- Passes a finger's push through the roof of a small quadcopter to the power switch on the board below.
- Heights are in mm above the floor; the switch's axis is the centre.
- Switch: body top at 38.0, plunger 2.0 mm across with its tip at 40.3, travel 0.3 mm, force 1.6 N.
- Roof: 1.2 thick, outside at 48.35 over the axis, falling to 48.2 at the tail end of the opening. The opening is round, 8.8 mm across, with a slot 4.0 mm wide toward the tail that ends 5.25 mm from the axis.
- It must not fall out when the craft is upside down, and must lie flush with the roof to 0.2 mm.
- Free room under the roof: 8 mm around the axis down to a height of 40.5; below that 5.8 mm, since a sensor's foam stands on the board toward the tail.
- Dry use, 0 to 40 °C; 100,000 a year.

Nothing fastens the button. It rests on the plunger and the roof keeps it in.

An 8.3 mm cap fills the opening with 0.25 mm of play, and its neck in the slot keeps it from turning. The top lies at 48.3, flush with the curved roof to about 0.1 mm, with a shallow dish to find by touch. A flange of 10.8 mm below the opening is too wide to pass. Its top at 46.4 leaves about 0.6 mm of lift, while the socket holds 1.6 mm of the plunger, so the button cannot jump off.

The stem ends at 38.7. Pressed by 0.3 mm, it still clears the switch's body by 0.4 mm.

It is moulded in ABS. The cap is hollow and the stem is cored, which keeps most walls between 1 and 1.5 mm. That lessens sink marks in the dished top but does not rule them out: the stem's wall is 1.5 mm where it meets the top, which is 1.2 mm thick there, and the usual limit of 0.6 of that thickness would be 0.7 mm. A faint ring may show in the dish. Look for it on the first mouldings; a fine texture on the top would hide it.

The model, in build123d:

```python
"""Button. A cap that lies loose on the switch's plunger; the roof guides it and keeps its flange.

The switch's axis stands at x = 1.8, y = 0; z is the height above the floor, and the tail lies toward -x.
"""

import math
from build123d import *

WALL = 1.2
RIB = 1.0
PIN_DRAFT = 0.6
LEAD_IN = 0.3
CROWN_Z = 48.4
BUTTON_X = 1.8
BUTTON_D = 8.3
BUTTON_NECK = 3.5
BUTTON_ROOT = -3.2
BUTTON_DISH = (5.2, 0.2)
BUTTON_STEM = 4.2
BUTTON_SOCKET = 1.6
BUTTON_FLANGE_D = 10.8
BUTTON_FLANGE_Z = 46.4
BOARD_Z = 35.5
BOARD_THICK = 1
BOARD_TOP = BOARD_Z + BOARD_THICK
SWITCH_HIGH = 1.5
PLUNGER_D = 2
PLUNGER_HIGH = 2.3


def tan(degrees):
    return math.tan(math.radians(degrees))


def pin(at, d, z0, z1, draft=PIN_DRAFT, plane=Plane.XY):
    """A round boss or hole, d across at z0, that narrows toward z1."""
    base = Plane(plane.from_local_coords((*at, z0)), x_dir=plane.x_dir, z_dir=plane.z_dir * (z1 - z0))
    if not draft:
        return Solid.make_cylinder(d / 2, abs(z1 - z0), base)
    return Solid.make_cone(d / 2, d / 2 - abs(z1 - z0) * tan(draft), abs(z1 - z0), base)


def turned(profile, at=(0, 0), plane=Plane.XY):
    """A profile (r, z) revolved about an upright axis."""
    wire = Wire.make_polygon([plane.from_local_coords((at[0] + r, at[1], z)) for r, z in profile])
    return Solid.revolve(Face(wire), 360, Axis(plane.from_local_coords((*at, 0)), plane.z_dir))


def button_outline(gap=0):
    with BuildSketch(Plane.XY.offset(CROWN_Z + gap - 0.1)) as sketch, Locations((BUTTON_X, 0)):
        Circle(BUTTON_D / 2 + gap)
        Rectangle(BUTTON_X - BUTTON_ROOT + gap, BUTTON_NECK + 2 * gap, align=(Align.MAX, Align.CENTER))
    return sketch.sketch


at, top, tip = (BUTTON_X, 0), CROWN_Z - 0.1, BOARD_TOP + SWITCH_HIGH + PLUNGER_HIGH
foot, roof_z, r = BUTTON_FLANGE_Z - RIB, top - WALL - BUTTON_DISH[1], PLUNGER_D / 2 + 0.1
with BuildPart() as part:
    extrude(button_outline(), amount=BUTTON_FLANGE_Z - top)
    add(pin(at, BUTTON_FLANGE_D, foot, BUTTON_FLANGE_Z))
    add(pin(at, BUTTON_D - 2 * RIB, foot, roof_z), mode=Mode.SUBTRACT)
    add(pin(at, BUTTON_STEM, tip - BUTTON_SOCKET, roof_z, -PIN_DRAFT))
    mouth = tip - BUTTON_SOCKET
    add(turned([(0, mouth), (r + 0.15, mouth), (r, mouth + LEAD_IN), (r, tip), (0.75, tip), (0.68, roof_z), (0, roof_z)], at), mode=Mode.SUBTRACT)
    add(pin(at, BUTTON_DISH[0], top, top - BUTTON_DISH[1], 45), mode=Mode.SUBTRACT)

result = part.part
```
